Two springs throw a fuse switch's crank over the last 75° of its 150° swing, and this sleeve passes the throw to a bevel pinion. Heights are off the mounting plate, angles anticlockwise from the right in OFF, and jaws come in opposite pairs, from 9.2 mm radius outward: the crank has an 8.7 mm square stub at 20.5 to 29.5 mm, its sides at 75°; a carrier at 30 to 46.5 mm and the pinion at 46.6 to 54.3 mm ride on the sleeve in 15 to 15.4 mm bores; the pinion's jaws, −37 to −7°, reach 57.3 mm; the driving hub has jaws at −37 to 33° above 57.5 mm, a 12.4 mm pilot down to 55.6 mm and ears circling at 13.1 mm radius; the 6 mm square handle shaft ends inside at 39.5 mm, turning freely. After 100° of free run the sleeve strikes the pinion with an estimated 25 N m; 20,000 a year.

Hub and pinion both act on this sleeve, so its two jaws are 6.1 mm high: the upper half meets the hub's jaws, the lower half the pinion's. They are 50° wide. Beside the pinion's 30° that leaves the 100° run, and beside the hub's 70° it leaves 60° of play.

The strike decides the material. 25 N m / (2 × 11 mm) puts 1.1 kN on each jaw, over about 3.6 × 2.9 mm, or 110 MPa. Die-cast zinc can be tried at that, and an endurance test has to prove it.

At the rear an 8.75 mm square socket, 7.7 mm deep, takes the crank's stub and leaves 1.6 mm of wall at its corners. From the front, a bore of at least 9.1 mm lets the shaft turn inside, and a wider mouth centres the hub's pilot. A 2.5 mm web separates socket and bore.

The shank tapers from 15.2 to 14.6 mm toward the rear, so that it leaves the die lengthwise.

The part in CadQuery (millimetres):

```python
"""Crank sleeve. Sits on the crank's square stub and carries the pinion. Its jaws lie between those of hub and pinion.
Drawn with its jaws along X; in OFF it stands 62 degrees clockwise of that, seen from the front"""

from math import cos, radians, sin
import cadquery as cq

AXIS = 37  # rotor axis off the mounting plate
DRAFT = 0.5
DEAD_CENTRE = 75
GEAR_BACK = 17.3
JAW_AT, JAW_W, JAW_H, JAW_R = -37, 50, 3, (9, 12.8, 16)  # jaws of hub, sleeve and pinion: place in OFF and width in degrees, height, radii
JAW_Z = AXIS + GEAR_BACK
HUB_Z = JAW_Z + 2 * JAW_H + 0.3
SLEEVE_AT = JAW_AT - JAW_W / 2
SLEEVE_R = 7.6
SLEEVE_Z = 21.8
PILOT_R = 6.2
PILOT_Z = 55.6
STUB = 8.7
STUB_TOP = 29.5


def at(z):
    return cq.Workplane("XY", origin=(0, 0, z))


def polar(r, angle):
    return r * cos(radians(angle)), r * sin(radians(angle))


ring, arm, _ = JAW_R
jaw_bottom, jaw_top = JAW_Z + 0.1, HUB_Z - 0.1

# two opposite jaws of a coupling, each a sector that reaches into the ring
jaw = (
    at(jaw_bottom)
    .moveTo(0, 0)
    .lineTo(*polar(arm, -JAW_W / 2))
    .threePointArc((arm, 0), polar(arm, JAW_W / 2))
    .close()
    .extrude(jaw_top - jaw_bottom, taper=DRAFT)
)
collar = at(jaw_bottom).circle(ring).extrude(jaw_top - jaw_bottom, taper=DRAFT)
barrel = at(jaw_bottom).circle(SLEEVE_R).extrude(SLEEVE_Z - jaw_bottom, taper=DRAFT)

pilot = at(HUB_Z).circle(PILOT_R + 0.08).extrude(PILOT_Z - 0.2 - HUB_Z, taper=DRAFT)
bore = at(PILOT_Z).circle(4.9).extrude(STUB_TOP + 2.5 - PILOT_Z, taper=0.8)
square = (
    cq.Sketch()
    .rect(STUB + 0.05, STUB + 0.05, angle=DEAD_CENTRE - SLEEVE_AT)
    .vertices()
    .fillet(1.2)
)
socket = at(SLEEVE_Z).placeSketch(square).extrude(STUB_TOP - SLEEVE_Z, taper=DRAFT)

result = (
    collar
    .union(jaw)
    .union(jaw.rotate((0, 0, 0), (0, 0, 1), 180))
    .union(barrel)
    .cut(pilot)
    .cut(bore)
    .cut(socket)
)
```
